Everything in a humanoid's head hangs on this part, under 1 kg in all. Measure from the nodding axis at the head's middle. The servo's horn is a face 18 mm to the left, with four M2 threads on a 16 circle, and gives 4 N m at most. Two side shells end in M3 inserts 56 mm ahead, 54 to each side, 34 and 82 up. The visor has M3 inserts 60 mm ahead, 42 to each side, 58 up. The rear shell is screwed on from behind with M3, 64 mm behind, 23 to each side and 85 up. A screen of 68 × 106 mm is glued on in front, its cable coming through at 58 up, and a microphone board of 52 × 52 lies flat at 90. The servo fills the middle up to 34. 150 robots a year.

The fixing points look in four directions, and the loads are small. Milled, this would be several plates with screws between them. Printed in PA12 it is one piece, and 150 a year needs no tool.

A face plate of 120 × 64 mm and 4 thick fills the gap between side shells and visor, with a 12 mm hole for the screen's cable. A side arm 6 mm thick runs from it down to the horn. At 4 N m its 28 × 6 mm section there sees about 5 MPa, and each M2 screw takes 4 / 0.008 / 4 = 125 N.

A shelf 60 mm wide on top carries the microphones and braces arm and plate. Two posts, 10 mm square, reach back over the servo to the rear shell and have holes for brass inserts, because threads in nylon would wear each time the head is opened.

CAD program (CadQuery, mm):

```python
"""Head frame, in the robot's coordinates: z = 0 is the floor, ahead is -y and left is +x. The nodding axis runs along x at y = NECK_Y, z = NOD_Z."""

import math
import cadquery as cq

NECK_Y, NOD_Z = 12, 1534


def polar(r, angle):
    """The point at this radius and angle (radians) round the nodding axis, in (y, z)."""
    return NECK_Y + r * math.cos(angle), NOD_Z + r * math.sin(angle)


CLEAR = {2: 2.4, 2.5: 2.9, 3: 3.4, 4: 4.5, 5: 5.5, 6: 6.6, 8: 9}            # clearance holes
INSERT = 4
SERVO_HIGH = 34
HORN = 2
FACE_Y = -44
HEAD_SCREWS = [(54, 24), (-54, 24), (-54, -24), (54, -24)]
FACE_Z = 1592
HEAD_ARM = 6
# Posts are placed in (x, z) from the middle of the face
VISOR_POSTS, HEAD_BACK_POSTS, HEAD_BACK_Y = [(42, 0), (-42, 0)], [(23, 27), (-23, 27)], 76

x = (SERVO_HIGH + HORN) / 2

# Face plate, with the head screws, the visor posts' screws and the middle hole
face = (
    cq.Workplane("XZ", origin=(0, FACE_Y, FACE_Z))
    .rect(120, 64)
    .extrude(4)
    .edges("|Y")
    .fillet(8)
    .pushPoints(HEAD_SCREWS + VISOR_POSTS)
    .circle(CLEAR[3] / 2)
    .cutThruAll()
    .pushPoints([(0, 0)])
    .circle(6)
    .cutThruAll()
)

# Arm, drawn tight round the boss on the nodding axis
boss = 14
back, front = NECK_Y + 6, FACE_Y - 1
top, bottom = FACE_Z + 32, FACE_Z - 32
leave = math.atan2(top - NOD_Z, back - NECK_Y) - math.acos(boss / math.hypot(back - NECK_Y, top - NOD_Z))
arrive = math.atan2(bottom - NOD_Z, front - NECK_Y) + math.acos(boss / math.hypot(front - NECK_Y, bottom - NOD_Z)) - math.tau
arm = (
    cq.Workplane("YZ", origin=(x, 0, 0))
    .moveTo(*polar(boss, arrive))
    .threePointArc(polar(boss, (arrive + leave) / 2), polar(boss, leave))
    .lineTo(back, top)
    .lineTo(front, top)
    .lineTo(front, bottom)
    .close()
    .extrude(HEAD_ARM)
    .center(NECK_Y, NOD_Z)
    .polarArray(8, 45, 360, 4)
    .circle(CLEAR[2] / 2)
    .cutThruAll()
)

# Top plate
roof = (
    cq.Workplane("XY", origin=(0, (front + back) / 2, FACE_Z + 28))
    .rect(60, back - front)
    .extrude(4)
    .edges("|Z")
    .fillet(6)
)

# Posts for the head's back, with inserts in their ends
posts = (
    cq.Workplane("XZ", origin=(0, HEAD_BACK_Y, FACE_Z))
    .pushPoints(HEAD_BACK_POSTS)
    .rect(10, 10)
    .extrude(HEAD_BACK_Y - front)
    .pushPoints(HEAD_BACK_POSTS)
    .circle(INSERT / 2)
    .cutBlind(8)
)

result = face.union(arm).union(roof).union(posts)
```
